- Ties an upper plastic water tank down to the lower one it stands on, inside a cleaning robot. The upper tank's feet already stop it from sliding.
- Datum: the corner where the upper tank's upright rear face meets the lower tank's flat top.
- Lower tank: an M6 threaded insert in its top, 33 mm behind the corner.
- Upper tank: an M6 insert in its rear face, 52 mm above the corner.
- Both tanks are moulded in polyethylene and shrink unevenly. Either insert may lie 2 mm nearer the corner or farther from it.
- Screws have button heads, 10.5 mm across.
- Load: 100 N upward per bracket, when the empty tank jolts.
- Water may drip on it. Two per robot, 600 a year.

Two screws at right angles call for a plain angle. It is laser-cut and bent from 2.66 mm stainless 304, which stands drips without paint.

The uncertain part is where the inserts end up. Each leg therefore has a slot along its length, 6.6 mm wide and 11.6 long. That gives 2.5 mm each way, more than the 2 mm the tanks may vary, and the screw head still bears on both sides of the slot.

The legs run 14 mm past the nominal screw centres, to 47 and 66 mm, which leaves 8 mm of metal beyond each slot.

The strip is 24 mm wide. When the tank jolts, 100 N acts at most 35 mm from the lower screw: 3.5 Nm. Across the slot 17.4 mm of width remains, with a section modulus of 20.5 mm³, so the stress is at most 171 MPa. That is below the steel's yield of about 200.

CAD program (FreeCAD, mm):

```python
"""Tank bracket. Ties the upper tank down. Its corner lies on the x axis; the slots take up the tanks' shrinkage."""

import math
import FreeCAD as App
import Part
from FreeCAD import Vector

UP = Vector(0, 0, 1)
REAR = Vector(0, 1, 0)
SHEET = 2.66
CLEAR = {3: 3.4, 4: 4.5, 5: 5.5, 6: 6.6, 8: 9, 10: 11}
BRACKET_W = 24
TIE_FOOT = 33
TIE_TAB = 52


def line(a, b):
    return Part.LineSegment(a, b).toShape()


def arc(start, middle, end):
    return Part.Arc(start, middle, end).toShape()


def bent_section(x, foot, tab, t, r):
    """The section of a sheet of thickness t, bent from a tab into a foot; r is the inside radius."""
    bend = r + t
    outer = bend - bend * math.cos(math.radians(45))
    inner = bend - r * math.cos(math.radians(45))
    return Part.Face(Part.Wire([
        line(Vector(x, 0, tab), Vector(x, 0, bend)),
        arc(Vector(x, 0, bend), Vector(x, outer, outer), Vector(x, bend, 0)),
        line(Vector(x, bend, 0), Vector(x, foot, 0)),
        line(Vector(x, foot, 0), Vector(x, foot, t)),
        line(Vector(x, foot, t), Vector(x, bend, t)),
        arc(Vector(x, bend, t), Vector(x, inner, inner), Vector(x, t, bend)),
        line(Vector(x, t, bend), Vector(x, t, tab)),
        line(Vector(x, t, tab), Vector(x, 0, tab)),
    ]))


def slot(origin, z_dir, x_dir, separation, width, depth):
    """A slot that is long along x_dir and goes from origin along z_dir."""
    r = width / 2
    side = z_dir.cross(x_dir) * r
    a = origin - x_dir * (separation / 2)
    b = origin + x_dir * (separation / 2)
    profile = Part.Wire([
        line(a - side, b - side),
        arc(b - side, b + x_dir * r, b + side),
        line(b + side, a + side),
        arc(a + side, a - x_dir * r, a - side),
    ])
    return Part.Face(profile).extrude(z_dir * depth)


bracket = bent_section(-BRACKET_W / 2, TIE_FOOT + 14, TIE_TAB + 14, SHEET, SHEET).extrude(Vector(BRACKET_W, 0, 0))
for origin, z_dir, x_dir in ((Vector(0, TIE_FOOT, 0), UP, REAR), (Vector(0, 0, TIE_TAB), REAR, UP)):
    bracket = bracket.cut(slot(origin, z_dir, x_dir, 5, CLEAR[6], SHEET))

result = bracket
Part.show(result)
```
